A screwdriver's suction nozzle passes through an upright aluminium wall 8 mm thick and must be clamped there from behind. The hole is 13 mm wide and the nozzle's seat 12.5 mm, so the nozzle can shift 0.25 mm any way until it is tight. Behind the wall's front face, its M12 x 1 thread runs from 7.5 to 12 mm. The wall reaches 13.5 mm to each side of the axis and 14 mm above it, and 18.5 mm below it a ledge stands out 3 mm to the rear. The driving force does not pass through this joint. It is undone at every bit change, with a spanner from the side. Yearly need: 300.

What matters here is a wide bearing face on a loose hole, in little depth. I turn a flat ring of 303, 22 mm across and 3.5 mm thick, with an M12 x 1 thread right through. It sits behind the wall, from 8 to 11.5 mm, and uses three and a half turns of the nozzle's thread, which ends 0.5 mm further back. The nozzle is of 303 too, and such threads gall and can seize when they are undone often and dry, so the thread gets a smear of anti-seize grease at every bit change.

Round the 13 mm hole the face bears on a ring up to 4.2 mm wide, so a shift of 0.25 mm hardly changes the grip. The 11 mm radius stays inside the wall's edges and clear of the ledge.

Six flats, 19 mm across, take an open spanner at every angle at which the nut may come tight. Two would not do. A common spanner's head is about 40 mm wide: with two flats level, its lower jaw would reach 20 mm below the axis and strike the ledge, which begins at 18.5 mm. With six, the spanner always goes on from above, within 30 degrees of upright. Even at 30 degrees, jaws that end 10 mm past the axis reach no more than 17.3 mm below it. Even at the flats, 3 mm of bearing face is left. The corners are chamfered at both faces and the piece is tumbled, which blunts the edges of the flats, because it is handled often.

The part in OpenSCAD (millimetres):

```openscad
// Nozzle nut. It bears on the wall's rear face at z = 0, 8 mm behind the front face, and z points to the rear.

$fn = 96;

EDGE = 0.5;
NOZZLE_THREAD = 12;
NOZZLE_NUT_D = 22;
NOZZLE_NUT_T = 3.5;
NOZZLE_NUT_FLATS = 19;

BEARING_EDGE = 0.3;
eps = 0.01;

module nozzle_nut_profile() {
    r = NOZZLE_NUT_D / 2;
    polygon([
        [NOZZLE_THREAD / 2, 0],
        [r - BEARING_EDGE, 0],
        [r, BEARING_EDGE],
        [r, NOZZLE_NUT_T - EDGE],
        [r - EDGE, NOZZLE_NUT_T],
        [NOZZLE_THREAD / 2, NOZZLE_NUT_T]
    ]);
}

module nut() {
    intersection() {
        rotate_extrude() nozzle_nut_profile();
        // six flats, so that a spanner always goes on from above, clear of the ledge
        translate([0, 0, -eps])
            cylinder(r = NOZZLE_NUT_FLATS / 2 / cos(30), h = NOZZLE_NUT_T + 2 * eps, $fn = 6);
    }
}

nut();
```
